The axle and the pivot shaft of a robot's sprung wheel arm lie in open seats on the arm's underside. This part closes a seat and grips what lies in it.

Datum: middle of the seat; x along the axle, y across it.

- Arm: underside 28 mm wide in x, M5 threads at y ±14.
- The axle or shaft shows a level flat, at least 7 mm wide in y, 0.5 mm below the arm's underside. It must be pressed firmly upward.
- The wheel stands 56 mm to one side. In the worst case, 412 N on its tyre, it tries to twist the axle out of the seat with 23 N m.
- Screw heads are 9.5 mm across and are tightened from below.
- Room: a window 34 mm in x by 50 mm in y at the shaft. At the axle the window's inner edge lies 16 mm from the middle in x.
- Beside the arm, level with the plate: at the shaft a fixed bush flange 0.2 mm from each side, at the axle the wheel's brake 1 mm from the outer side.
- Used on indoor floors that are mopped.
- Each robot has four, so 600 a year.

A flat plate is enough, because the flat stands 0.5 mm proud and the screws pull the plate onto it. It is laser-cut from 4.76 mm steel, tumbled and zinc plated, with no bend or thread.

The twist presses one end of the axle down on the plate. Over the seat's 28 mm and the plate's 26 mm, with the pressure falling off toward the middle, that is about 23,000 / 18 = 1,280 N. The plate carries it as a short beam between screws 28 mm apart. Spread over the full width the stress is about 80 MPa. The screws' own pull bends it too, with about 187 MPa at 1,500 N each. The two could add up to 267 MPa, and the plate's S235 steel yields at 235 MPa, so the screws' torque must be limited to 1 N m, with medium-strength threadlocker. That is about 1,000 N each and 125 MPa, or 205 MPa in all, and the 2,000 N on the flat still exceeds the twist's 1,280 N.

The plate is 26 mm wide, 2 mm less than the arm, so it grips along nearly the whole length of the seat. It is 44 mm long, which leaves 3 mm of steel beyond each screw head. Both sizes clear the window by at least 3 mm, at the shaft and at the axle's inner edge. The 5.5 mm holes let the plate settle on the flat.

They also let it slip 0.25 mm sideways, and at the shaft the bush flanges are only 0.2 mm from the arm: a plate as wide as the arm could rub there and hinder the arm's swing. At 26 mm it stays 0.75 mm inside the arm even when it has slipped.

CAD program (FreeCAD, mm):

```python
"""Axle clamp."""

import FreeCAD as App
import Part
from FreeCAD import Vector

PLATE = 4.76
CLEAR = {3: 3.4, 4: 4.5, 5: 5.5, 6: 6.6, 8: 9}  # ISO 273 medium
SIDES = (1, -1)
CARRIER_W = 28
CLAMP_W = CARRIER_W - 2  # stays clear of the bush flanges when it slips on its screws
CLAMP_PITCH = 28


def grid(across, along, middle=(0, 0)):
    return [(middle[0] + i * across / 2, middle[1] + j * along / 2) for i in SIDES[:2 if across else 1] for j in SIDES[:2 if along else 1]]


length = CLAMP_PITCH + 16
clamp = Part.makeBox(CLAMP_W, length, PLATE, Vector(-CLAMP_W / 2, -length / 2, 0))
clamp = clamp.makeFillet(3, [e for e in clamp.Edges if e.BoundBox.ZLength > PLATE / 2])
for x, y in grid(0, CLAMP_PITCH):
    clamp = clamp.cut(Part.makeCylinder(CLEAR[5] / 2, PLATE + 2, Vector(x, y, -1)))

result = clamp
Part.show(result)
```
